Please design the palm-side half of a toy robot's left hand. Origin on the wrist axis at the hand's top; y up the arm, z toward the back of the hand, x completing a right-handed set. The back half meets it at z = 0.

- Back half: 1.6 mm sockets, 2.4 deep, at (±7.4, −13.4); a 1.7 mm hole at (0, −13.4).
- Three finger roots at x = −8, 0, 8, hinge pins at y = −25.9. Necks are 3 mm in x and 4.8 in z. Heads, 3 × 6.4, lie 5.5 to 7.2 mm behind the pins.
- A thumb root of the same size at (−6, −6), pointing to −z, its pin at z = −9.9. The back half supports its head.
- Wrist: the hand hangs in a cuff 2.6 mm thick, bored 9.2, and a 1.5 mm wall above it with a 6.6 mm hole that closes round it in halves. It turns ±90°.

The hand holds 20 g. Make 20,000 a year.

Closing the hand should trap all four digits and leave one screw, so this half is built round their heads. It is ABS, moulded with 1.5 mm walls, about 25.6 mm wide, 22 mm long without its wrist peg and 5.8 mm deep.

Three windows, 3.1 mm wide, pass the finger necks through the end wall. The 6.4 mm heads cannot follow, and a cross rib 0.05 mm behind them stops them sliding in. The thumb's neck passes a like window in the palm's face, with a pocket for its head.

The wrist is half of a headed peg. It is 9 mm across in the cuff's 9.2 mm bore, then 6.4 mm in the wall's 6.6 mm hole, then 9 mm again above the wall. The head carries the hand, so no screw is needed there. The peg is hollow below its head to keep the section thin.

Two small dowels line up the halves, and a post between them takes a 1.4 mm screw.

CAD program (build123d, mm):

```python
"""Left palm."""

import math
from functools import cache
from build123d import *

LIMB_WALL = 1.5
SKIN_DRAFT = 1.5
DRAFT = 0.6
SCREW = 2.0
SMALL_SCREW = 1.4
PILOT = 0.79
GLUE_GAP = 0.1
CUFF_T = 2.6
WRIST_PEG_D = 9
WRIST_NECK_D = 6.4
PALM_L = 22
PALM_ROWS = [(-PALM_L, -12.4, 12.4, 9.4, 5.5), (-18, -12.8, 12.8, 10.3, 5.7), (-11, -12.6, 12.6, 10.4, 5.8), (-4, -11.4, 11.4, 9.6, 5.7),
             (-0.15, -10, 10, 8.4, 5.5)]
PALM_SCREW, PALM_DOWELS, THUMB_AT, FINGER_PITCH = (0, -13.4), [(-7.4, -13.4), (7.4, -13.4)], (6, -6), 8
FINGER_TONGUE = 3
ROOT_L = 5.5
ROOT_HEAD = (1.7, 6.4)
ROOT_OUT = 3.9
FINGER_NECK = 4.8
CUT = Mode.SUBTRACT
BOTH = (1, -1)


def sin(a):
    return math.sin(math.radians(a))


def cos(a):
    return math.cos(math.radians(a))


def tan(a):
    return math.tan(math.radians(a))


def outline(*corners):
    """A face in XY through corners (x, y) or (x, y, radius)."""
    face = Face(Wire.make_polygon([c[:2] for c in corners]))
    for x, y, r in (c for c in corners if len(c) > 2):
        face = face.fillet_2d(r, [face.vertices().sort_by_distance((x, y, 0))[0]])
    return face if face.normal_at().Z > 0 else -face


def plate(w, h, r=0.0, at=(0, 0)):
    """A rectangle with round corners."""
    r = min(r, min(w, h) / 2 - 0.02)
    return outline(*((at[0] + x * w / 2, at[1] + y * h / 2, r)[: 3 if r > 0 else 2] for x, y in ((-1, -1), (1, -1), (1, 1), (-1, 1))))


def grown(face, by):
    face = Face(face.outer_wire().offset_2d(by, kind=Kind.INTERSECTION))
    return face if face.normal_at().Z > 0 else -face


def prism(face, z0, z1, draft=0.0):
    """The face at z0, drawn out to z1: slimmer there by the draft, or wider if that is negative."""
    if draft < 0:
        return prism(grown(face, abs(z1 - z0) * tan(-draft)), z1, z0, -draft)
    up = Vector(0, 0, abs(z1 - z0))
    solid = Solid.extrude_taper(face, up, draft) if draft else Solid.extrude(face, up)
    return Pos(0, 0, z0) * (solid if z1 > z0 else solid.mirror(Plane.XY))


def rib(x0, x1, y0, y1, z0, z1, draft=-DRAFT):
    """A block with these sides at z0; by default it thickens toward its root at z1."""
    return prism(plate(abs(x1 - x0), abs(y1 - y0), at=((x0 + x1) / 2, (y0 + y1) / 2)), z0, z1, draft)


def block(x0, x1, y0, y1, z0, z1):
    return rib(x0, x1, y0, y1, z0, z1, 0)


def peg(d, z0, z1, at=(0, 0), draft=DRAFT):
    """A round of diameter d at z0, drafted like a prism."""
    h, base = abs(z1 - z0), Plane((*at, z0), x_dir=(1, 0, 0), z_dir=(0, 0, z1 - z0))
    return Solid.make_cone(d / 2, d / 2 - h * tan(draft), h, base) if draft else Solid.make_cylinder(d / 2, h, base)


def rod(d, z0, z1, at=(0, 0)):
    return peg(d, z0, z1, at, 0)


def dowel_peg(hole, root, tip, at, play=GLUE_GAP):
    """A locating peg for that hole, with a lead-in."""
    neck = tip + math.copysign(0.4, root - tip)
    return rod(hole - play, root, neck, at) + peg(hole - play, neck, tip, at, 35)


def lying(axis, *profile):
    """A profile of (along, r), revolved about X or Y in the parting plane. Its end faces and shoulders lean for draft."""
    p = [list(c) for c in profile]
    way = math.copysign(1, sum(a[0] * b[1] - a[1] * b[0] for a, b in zip(profile, profile[1:] + profile[:1])))
    for k, (a, b) in enumerate(zip(profile, profile[1:] + profile[:1])):
        if a[0] == b[0]:
            p[(k + (b[1] > a[1])) % len(p)][0] -= way * (b[1] - a[1]) * tan(2)
    for k in reversed(range(len(p))):  # a small flat in the middle of each end
        a, b = p[k], p[(k + 1) % len(p)]
        if (a[1] == 0) != (b[1] == 0):
            p.insert(k + 1, [(a if a[1] == 0 else b)[0], 0.4])
    solid = Solid.revolve(outline(*p), 360, Axis.X)
    return solid if axis == "X" else solid.rotate(Axis.Z, 90)


def bore(axis, d, a0, a1, at=0.0):
    """A plain round along X or Y in the parting plane, moved sideways by at."""
    return (Pos(0, at) if axis == "X" else Pos(at, 0)) * lying(axis, (a0, 0), (a1, 0), (a1, d / 2), (a0, d / 2))


def half_space(side):
    return block(-120, 120, -120, 120, 0, side * 120)


def post(at, tip, root, d=SCREW):
    """The boss that a screw cuts its thread in."""
    return peg(2.1 * d + 0.1, tip, root, at, -DRAFT)


def pilot(at, mouth, end, d=SCREW, share=PILOT):
    return peg(share * d, mouth, end, at)


def even(rows, count):
    """Rows at even steps on curves that pass through the given ones without overshooting."""
    steps = [math.hypot(b[0] - a[0], max(abs(v - u) for u, v in zip(a[1:], b[1:]))) for a, b in zip(rows, rows[1:])]
    rates = [[(v - u) / h for u, v in zip(a, b)] for a, b, h in zip(rows, rows[1:], steps)]
    slopes = [rates[0], *([2 * p * q / (p + q) if p * q > 0 else 0 for p, q in zip(a, b)] for a, b in zip(rates, rates[1:])), rates[-1]]
    for i in range(count):
        s, k = i * sum(steps) / (count - 1), 0
        while k < len(steps) - 1 and s > steps[k]:
            s, k = s - steps[k], k + 1
        t, h = s / steps[k], steps[k]
        yield [(1 + 2 * t) * (1 - t) ** 2 * a + t * (1 - t) ** 2 * h * p + t * t * (3 - 2 * t) * b + t * t * (t - 1) * h * q
               for a, b, p, q in zip(rows[k], rows[k + 1], slopes[k], slopes[k + 1])]


def limb(rows, n, side, inset, shut=(True, True)):
    """Half of a sculpted limb along Y, on that side of z = 0; n is how full its section is.
    With an inset it is the room inside, which runs out past an end that is not shut. Both ends lean for draft."""
    y0, y1, base, wires = rows[0][0], rows[-1][0], -0.3 * bool(inset), []
    new0, new1 = (y + way * (inset if closed else -bool(inset)) for y, way, closed in zip((y0, y1), BOTH, shut))
    for y, x0, x1, rear, front in even(rows, min(3 * len(rows) - 4, 18)):
        f, mid, a, b = (y - y0) / (y1 - y0), (x0 + x1) / 2, (x1 - x0) / 2 - inset, (rear if side > 0 else front) - inset - base
        y, tip = new0 + f * (new1 - new0), (1 - 2 * f) * tan(1)
        reach = [(cos(t), sin(t), (abs(cos(t)) ** n + abs(sin(t)) ** n) ** (-1 / n)) for t in range(0, 181, 15)]
        points = [Vector(mid + (a - b * s * r * tan(SKIN_DRAFT)) * c * r, y + tip * b * s * r, side * (base + b * s * r)) for c, s, r in reach]
        ways = [Vector(-b * tan(SKIN_DRAFT), way * tip * b, way * side * b) * math.radians(15) for way in BOTH]
        wires.append(Wire([Edge.make_spline(points, ways, parameters=list(range(13)), scale=False), Edge.make_line(points[-1], points[0])]))
    return Solid.make_loft(wires)


def shell(skin, side, wall, inside=()):
    """A half shell: the skin less its room, with the ribs and posts that stand in that room."""
    with BuildPart() as room:
        add(skin(side, wall))
        if inside:
            add(list(inside), mode=CUT)
    with BuildPart() as half:
        add(skin(side, 0))
        add(room.part, mode=CUT)
    return half.part


FINGER_XS = (-FINGER_PITCH, 0, FINGER_PITCH)
KNUCKLE_Y, THUMB_Z = -PALM_L - ROOT_OUT, -9.9


@cache
def palm_skin(side, inset):
    return limb(PALM_ROWS, 3.2 if side > 0 else 5, side, inset)


def root_window(at):
    return plate(FINGER_TONGUE + 0.1, FINGER_NECK + 0.1, at=at)


def palm_notches():
    fingers = [Pos(x, KNUCKLE_Y) * Rot(-90, 0, 0) * prism(root_window((0, 0)), 2, ROOT_L + 0.1) for x in FINGER_XS]
    return [*fingers, bore("Y", 3.6, -3, CUFF_T + 1.8)]


def palm_half(side, inside):
    r, neck, end = WRIST_PEG_D / 2, WRIST_NECK_D / 2, CUFF_T + LIMB_WALL + 0.03
    backing, bosses = KNUCKLE_Y + ROOT_L + ROOT_HEAD[0] + 0.05, [peg(3.4, 0, side * 12, at, -DRAFT) for at in PALM_DOWELS]
    with BuildPart() as half:
        add(shell(palm_skin, side, LIMB_WALL, [rib(-14, 14, backing, backing + 1.1, 0, side * 12), *bosses, *inside]))
        add(lying("Y", (-1, 0), (end + 1.4, 0), (end + 1.4, r, 0.3), (end, r), (end, neck), (CUFF_T - 0.1, neck), (CUFF_T - 0.1, r),
                  (-1, r)) & half_space(side))
        add(palm_notches(), mode=CUT)
    return half.part


def thumb_window():
    return prism(root_window(THUMB_AT), THUMB_Z + ROOT_L, -8)


@cache
def make_right_palm():
    with BuildPart() as piece:
        add(palm_half(-1, [post(PALM_SCREW, 0, -8, SMALL_SCREW)]))
        add([dowel_peg(1.6, 0, 2, at, 0.15) for at in PALM_DOWELS])
        add([thumb_window(), prism(plate(FINGER_TONGUE + 0.2, ROOT_HEAD[1] + 0.4, at=THUMB_AT), THUMB_Z + ROOT_L, 0), pilot(PALM_SCREW, 0, -4.5, SMALL_SCREW)],
            mode=CUT)
    return piece.part


shape = make_right_palm()
plane = Plane.YZ

with BuildPart() as piece:
    add(shape)
    mirror(about=plane, mode=Mode.REPLACE)

result = piece.part
```
